Joining a motor to a gearbox, this piece takes 28 Nm and carries about 7 kg of motor and rear end. Distances run back from the gear case's rear face, on the motor axis: the 80 mm square case has a 77 mm pilot bore, 2.6 mm deep, four M8 bolts at ±32 mm both ways and a 4 mm dowel 22.5 mm to the right (seen from behind) and 35.5 mm below the axis, and a 60 mm thrust washer needs backing at 2.8 mm. The shaft's locating bearing, 15 × 35 × 11 mm, sits from 8 to 19 mm, the end winding's 52 mm sleeve starts at 35, the motor tube (66 mm outside, 62.1 inside, slotted on top for a 3 mm pin at 46.5) at 44 and the stator at 50; four M3 through-bolts arrive on a 29 mm radius, at 45° to the vertical, and a 22.2 mm cable tube ends here, 44.5 mm above the axis. We need 300 a year.

At 28 Nm aluminium is strong enough, and it saves mass and leads heat away. The piece is turned from 6061-T6, then milled to an 80 mm square plate, 8 mm thick, that matches the gear case.

Spigots of 76.9 mm in front and 62.02 mm behind centre it on case and tube. Between them a 65 mm neck clears the M8 heads. Its 52.4 mm bore takes the winding's sleeve and leaves 6.3 mm of wall, into which the M3 bolts are threaded.

The bearing rests on a shoulder and is held by a circlip, so the shaft is located here. The shoulder's other side backs the thrust washer in a 60.2 mm recess. A 7 mm deep scallop in the plate's top edge seats the cable tube. A 3 mm pin hole in the rear spigot clocks the motor tube.

CAD program (CadQuery, mm):

```python
"""Motor flange.

z runs back along the motor axis from the front spigot's end, 2.5 mm ahead of the gear case's rear face; y points up.
Stations (names with _X or _END) count from the machine's mounting face, which puts the gear case's rear face at 282.
"""

import math
import cadquery as cq

FLANGE_X = 282
FLANGE_END = 290
MOTOR_X = 326
MOTOR_END = 557
PILOT_PLAY = 0.08  # the motor's pilots, off the spigot
TIGHT = 0.01  # seats of ball bearings, and m6 dowels in H7 holes
PRESS = 0.03  # holes that hold a pin by their grip
LEAD = 0.5  # lead-in chamfers
PITCH = {3: 0.5, 4: 0.7, 5: 0.8, 6: 1, 8: 1.25, 10: 1.5}
TAP_DRILL = {3: 2.5, 4: 3.3, 5: 4.2, 6: 5, 8: 6.8, 10: 8.5}


def gripping(d):
    """The hole that holds an m6 dowel by a press fit."""
    return round(d + TIGHT - PRESS, 2)


def pair(x, y):
    return [(-x, y), (x, y)]


def polar(radius, *angles):
    return [(radius * math.cos(math.radians(a)), radius * math.sin(math.radians(a))) for a in angles]


def counted_from(station, corners):
    """A profile given in stations, moved to the piece's own origin."""
    return [(d, x - station, *edge) for d, x, *edge in corners]


WIDTH, CORNER_R = 80, 10
FIRST_CARRIER_END = 283.4
CARRIER_WASHER, CARRIER_WASHER_X = (48, 60, 1), FIRST_CARRIER_END + 0.4  # DIN 988
CASE_SPIGOT_D = 76.9
CASE_PILOT_L = 2.5
CASE_BOLTS, CASE_BOLT_HOLE = pair(32, 32) + pair(32, -32), 8.5
CASE_DOWEL, CASE_DOWEL_D, CASE_DOWEL_DEPTH = [(22.5, -35.5)], 4, 5.5
FLANGE_NECK_D = 65
STATOR_X = 332
WINDING_L = 12
WINDING_SLEEVE = (50, 52, WINDING_L + 3)  # insulates each end winding from the flange, the tube and the motor bolts
TUBE_PILOT_D, FLANGE_SPIGOT_END = 62.1, STATOR_X - 0.3
MOTOR_BOLT_R = 29
MOTOR_BOLT_ANGLES = (45, 135, 225, 315)
MOTOR_BOLT_TAP = 7.5
MOTOR_BOLTS = polar(MOTOR_BOLT_R, *MOTOR_BOLT_ANGLES)
BOLT_SLOT_W = 3.6
KEY_PIN_D = 3
KEY_PIN_L = 6
KEY_PIN_XS = MOTOR_X + 2.5, MOTOR_END - 2.5
FRONT_BEARING = (15, 35, 11)
FRONT_BEARING_X = 290
FRONT_SEAT = FRONT_BEARING[1] - TIGHT
CLIP_X, CLIP_GROOVE_D, CLIP_T = FRONT_BEARING_X + FRONT_BEARING[2], 37, 1.5  # DIN 472 35
PILOT_X = FLANGE_X - CASE_PILOT_L
RECESS_D, RECESS_END, WINDING_ROOM_D = CARRIER_WASHER[1] + 0.2, CARRIER_WASHER_X + CARRIER_WASHER[2], WINDING_SLEEVE[1] + 0.4
MOTOR_FLANGE = counted_from(PILOT_X, [
    (RECESS_D, PILOT_X, LEAD), (CASE_SPIGOT_D, PILOT_X, LEAD), (CASE_SPIGOT_D, FLANGE_X), (106, FLANGE_X), (106, FLANGE_END), (FLANGE_NECK_D, FLANGE_END),
    (FLANGE_NECK_D, MOTOR_X, 0.3), (TUBE_PILOT_D - PILOT_PLAY, MOTOR_X), (TUBE_PILOT_D - PILOT_PLAY, FLANGE_SPIGOT_END, LEAD),
    (WINDING_ROOM_D, FLANGE_SPIGOT_END, 0.3), (WINDING_ROOM_D, CLIP_X + 5), (FRONT_SEAT, CLIP_X + 5, LEAD), (FRONT_SEAT, CLIP_X + CLIP_T + 0.1),
    (CLIP_GROOVE_D, CLIP_X + CLIP_T + 0.1), (CLIP_GROOVE_D, CLIP_X), (FRONT_SEAT, CLIP_X), (FRONT_SEAT, FRONT_BEARING_X), (30, FRONT_BEARING_X),
    (30, RECESS_END), (RECESS_D, RECESS_END)])
TUBE_Y = 44.5
TUBE_SEAT_D = 22.4
TUBE_SEAT_X = FLANGE_END - 7


def half_section(profile):
    """The half section of a turned piece; a corner's third number is its chamfer."""
    corners = [cq.Vector(d / 2, z) for d, z, *_ in profile]
    points = []
    for i, (_, _, *edge) in enumerate(profile):
        corner = corners[i]
        if edge:
            for neighbour in (corners[i - 1], corners[(i + 1) % len(corners)]):
                points.append(corner + (neighbour - corner).normalized() * edge[0])
        else:
            points.append(corner)
    return [(p.x, p.y) for p in points]


def bore(points, z, d, depth):
    """Round holes that go down from z, or up if the depth is negative."""
    return cq.Workplane("XY", origin=(0, 0, z)).pushPoints(points).circle(d / 2).extrude(-depth)


blank = (
    cq.Workplane("XY")
    .box(WIDTH, WIDTH, STATOR_X - PILOT_X, centered=(True, True, False))
    .edges("|Z")
    .fillet(CORNER_R)
)
flange = (
    cq.Workplane("XZ")
    .polyline(half_section(MOTOR_FLANGE))
    .close()
    .revolve(360, (0, 0, 0), (0, 1, 0))
    .intersect(blank)
)

flange = flange.cut(bore(CASE_BOLTS, FLANGE_END - PILOT_X, CASE_BOLT_HOLE, FLANGE_END - FLANGE_X))

# Reamed to depth, with the pilot drill's room below.
flange = flange.cut(bore(CASE_DOWEL, CASE_PILOT_L, CASE_DOWEL_D, -CASE_DOWEL_DEPTH))
flange = flange.cut(bore(CASE_DOWEL, CASE_PILOT_L, CASE_DOWEL_D - 0.2, -(CASE_DOWEL_DEPTH + 1)))

flange = flange.cut(bore([(0, TUBE_Y)], FLANGE_END - PILOT_X, TUBE_SEAT_D, FLANGE_END - TUBE_SEAT_X))

# The ways of the motor bolts, open toward the tube.
bolt_slots = (
    cq.Workplane("XY", origin=(0, 0, MOTOR_X - PILOT_X))
    .polarArray(MOTOR_BOLT_R + 3, MOTOR_BOLT_ANGLES[0], 360, len(MOTOR_BOLT_ANGLES))
    .slot2D(6 + BOLT_SLOT_W, BOLT_SLOT_W)
    .extrude(STATOR_X - MOTOR_X)
)
flange = flange.cut(bolt_slots)
flange = flange.cut(bore(MOTOR_BOLTS, MOTOR_X - PILOT_X, 3, MOTOR_BOLT_TAP))
flange = flange.cut(bore(MOTOR_BOLTS, MOTOR_X - PILOT_X, TAP_DRILL[3], MOTOR_BOLT_TAP + 2 * PITCH[3]))

key_pin_hole = (
    cq.Workplane("XZ", origin=(0, TUBE_PILOT_D / 2, KEY_PIN_XS[0] - PILOT_X))
    .circle(gripping(KEY_PIN_D) / 2)
    .extrude(KEY_PIN_L)
)
flange = flange.cut(key_pin_hole)

result = flange
```
